Each end of a permanent-magnet rotor gets a ring that covers the magnets' ends and allows the rotor to be balanced.

- Shaft seat: 12.98 mm diameter, 4 mm long at each end of the magnets. The fit must not stress the ring.
- Magnets: from 11.9 to 14.4 mm radius, on an iron core.
- The rotor is put in through a 30 mm bore; keep the ring within 29.2 mm.
- Correction: at least 0.8 g mm in any direction, by adding putty of 2 g/cm³. No metal may be removed, since chips would cling to the magnets.
- The ring must not short-circuit the magnets' flux.
- Speed up to 5000 rpm, and no torque to carry.
- 24,000 a year.

Steel would lead flux from pole to pole across the magnets' ends, so the ring is bronze. Pressing and sintering forms disc, bore and holes in one stroke, and then the bore is sized to 13 mm. With 0.02 mm of play it is bonded on, free of hoop stress; without torque it needs no key.

It is 28 mm across, which covers most of the magnets' thickness and stays inside the rotor's diameter, and 4 mm thick to fill its seat.

Eight through holes of 2.5 mm on a 21.5 mm circle take the putty. One holds 19.6 mm³, or 0.039 g, which at 10.75 mm gives 0.42 g mm. Three neighbouring holes together give 0.42 × 2.41 = 1.0 g mm, above the 0.8 asked. The end faces of core and magnets close the holes behind.

The model, in build123d:

```python
"""Balance ring. Shuts the magnets in at one end; its holes take the balancing putty."""

from math import cos, radians, sin
from build123d import *

cast_fillet = 0.8
lead_in = 0.4
punch_land = 0.2  # flat beside each chamfer of a sintered piece
poles = 8
core_bore = 13
balance_d, balance_t, balance_pcd, balance_hole = 28, 4, 21.5, 2.5
STANDING = (Align.CENTER, Align.CENTER, Align.MIN)


def polar(r, angle):
    return r * cos(radians(angle)), r * sin(radians(angle))


def circle_of(r, count, start=0):
    return [polar(r, start + 360 * k / count) for k in range(count)]


balance_holes = circle_of(balance_pcd / 2, poles)


def half_section(points, rounded=()):
    """Half of a turned section, from (radius, height) corners; those in rounded get a casting's fillet."""
    with BuildSketch(Plane.XZ) as section:
        Polygon(*points, align=None)
        if rounded:
            fillet([section.vertices().sort_by_distance((*corner, 0))[0] for corner in rounded], cast_fillet)
    return section.sketch


def from_above(points, z):
    return Locations(*[(x, y, z) for x, y in points])


def sintered_bore(d, fit_d, h, lead=lead_in):
    """A bore of d, with the lead-ins of its finished size."""
    r, land = d / 2, fit_d / 2 + punch_land
    return half_section([(0, 0), (land + lead, 0), (land, lead), (r, lead), (r, h - lead), (land, h - lead), (land + lead, h), (0, h)])


bore = core_bore

with BuildPart() as ring:
    Cylinder(balance_d / 2, balance_t, align=STANDING)
    revolve(sintered_bore(bore, core_bore, balance_t), Axis.Z, mode=Mode.SUBTRACT)
    with from_above(balance_holes, balance_t):
        Hole(balance_hole / 2)

result = ring.part
```
